Inside the barrel of a thermal fogger, a hot exhaust pipe 28 mm outside runs through a cool tube with a 53 mm bore. We need one piece that centres the pipe and is the engine's only lengthwise anchor; everything else slides as it heats up.

On the outer tube is a ring with three M4 screws pointing at the common axis, 120° apart, the first straight up. Their tips end 21 mm from the axis. The engine with your piece on it is pushed in from the end with the screws out, and must come out again for service.

Cooling air has to pass between pipe and tube. The engine weighs about 3 kg, and bumps push it lengthwise with up to 60 N. The pipe can glow while the tube stays far cooler. Sixty a year.

Hot pipe and cool tube must stay concentric while one grows more than the other. So the screws act as pins: they hold the piece lengthwise and in the middle, but let it grow outward along them.

It is a ring with three arms, laser cut from 8 mm stainless 304 and welded to the pipe through a 28.2 mm hole. The ring's radius is 18 mm and the arms are 8 mm wide, which leaves about 60% of the gap open to air.

Each arm has a plain 4.1 mm hole, 7 mm deep, drilled from its tip. The screw enters by 5 mm, and 2 mm remains beyond it.

The arms end at a radius of 26 mm, 0.5 mm short of the tube. A gap of 0.2 mm would be enough for the engine to slide in, but it closes if the piece runs about 420 K hotter than the tube, and a glowing pipe goes past that: at 700 °C, in a tube at 150 °C, the arms grow by 26 × 0.000018 × 550 = 0.26 mm, and would jam in the tube by 0.06 mm. The gap of 0.5 mm closes only beyond 1000 K, and the screws do the centring. Check the first engines for rubbing marks.

CAD program (build123d, mm):

```python
"""Spider. Z runs along the common axis, and Y points up."""

from math import cos, radians, sin
from build123d import *

WELD_GAP = 0.2  # play of a tube in the plate that it is welded into
NOZZLE_TUBE = (55, 1)
TAB_ANGLES = (90, 210, 330)
RESONATOR = (28, 1.5)
SPIDER_T = 8
SPIDER_HOLE = (4.1, 7)


def radial(angle, z):
    """A plane on the axis at z that looks outward at that angle; its x runs along the axis."""
    return Plane((0, 0, z), x_dir=(0, 0, 1), z_dir=(cos(radians(angle)), sin(radians(angle)), 0))


SPIDER_R = NOZZLE_TUBE[0] / 2 - NOZZLE_TUBE[1] - 0.5  # room for the arms, which grow by 0.26 mm when the pipe glows


def spider_blank():
    with BuildPart() as blank:
        with BuildSketch():
            Circle(RESONATOR[0] / 2 + 4)
            with PolarLocations(0, 3, TAB_ANGLES[0]):
                Rectangle(NOZZLE_TUBE[0] / 2, SPIDER_T, align=(Align.MIN, Align.CENTER))
            Circle(SPIDER_R, mode=Mode.INTERSECT)
            Circle((RESONATOR[0] + WELD_GAP) / 2, mode=Mode.SUBTRACT)
        extrude(amount=SPIDER_T)
    return blank.part


with BuildPart() as spider:
    add(spider_blank())
    with Locations([radial(angle, SPIDER_T / 2).offset(SPIDER_R) for angle in TAB_ANGLES]):
        Hole(SPIDER_HOLE[0] / 2, SPIDER_HOLE[1])

result = spider.part
```
